- Passes the blow of a spring-thrown arm to a switch's contact carrier, which slides 13 mm.
- Datum: x from the middle of travel, y from the housing's middle line.
- It slides on a flat floor between guides at y −0.2 and 31.1; end walls at x ±38.
- The arm turns about (0, −7). Its 6 mm pin, 34 from that centre, sweeps 34° to each side. The arm passes 3.8 mm above the floor.
- The pin must start to drive only about 10° past the middle, when the spring is over dead centre, and must complete the 13 mm.
- The carrier's peg, 12 wide, stands at y 0 to 4.5.
- A fixed 8 mm post stands at (32, 4.6), tied to the end wall.
- About 60 N, in sudden blows; electrical insulation, flame retardant.
- 4,000 a year.

The arm's pin sweeps 2 × 34 × sin 34° = 38 mm sideways, but the carrier moves only 13 mm. The other 25 mm must be lost motion, so the yoke has an open gap of 25 + 6 = 31 mm for the pin. The pin then meets the far side 6 mm past the middle, which is 10°.

The gap begins at y 17.5, just below the pin's lowest reach of 18.2. A notch of 12.1 mm in the lower edge takes the peg closely, so little stroke is lost.

The plate is 62 mm long and 30.9 mm high, with 0.2 mm at each guide and about 0.5 mm at the end walls. One lower corner is cut back to x 20 and y 10 to pass the fixed post at full travel. At 3.5 mm thick it runs 0.3 mm under the arm.

Glass-filled PBT keeps its size in damp air. A flat plate with drafted edges needs only a simple two-part mould.

The part in build123d (millimetres):

```python
"""Drive yoke. Slides on the cover and takes the carrier along by its peg."""

from math import radians, sin
from build123d import *

DRAFT = 0.7
CUT = Mode.SUBTRACT
PLAY = 22
DECK_H = 67
WALL = 2.4
STROKE = 13
PEG_W = 12
PEG_T = 4.5
YOKE_L, YOKE_T, YOKE_NOTCH, YOKE_RELIEF = 62, 3.5, 17.5, (20, 10)
ARM_R = 34
ARM_PIN = 6
THROW = 90 - PLAY
YOKE_GAP = 2 * ARM_R * sin(radians(THROW / 2)) - STROKE + ARM_PIN  # the arm's pin strikes the yoke 10 degrees past dead centre
YOKE_Y = DECK_H / 2 - WALL - 0.2

half, (x, y) = YOKE_L / 2, YOKE_RELIEF
with BuildPart() as p:
    with BuildSketch() as s:
        Polygon((-half, 0), (x, 0), (x, y), (half, y), (half, YOKE_Y), (-half, YOKE_Y), align=None)
        Rectangle(PEG_W + 0.1, 2 * PEG_T + 0.6, mode=CUT)
        with Locations((0, YOKE_Y)):  # the arm's pin crosses this gap before it drives
            Rectangle(YOKE_GAP, 2 * (YOKE_Y - YOKE_NOTCH), mode=CUT)
        fillet(s.vertices(), 0.5)
    extrude(amount=YOKE_T, taper=DRAFT)

result = p.part
```
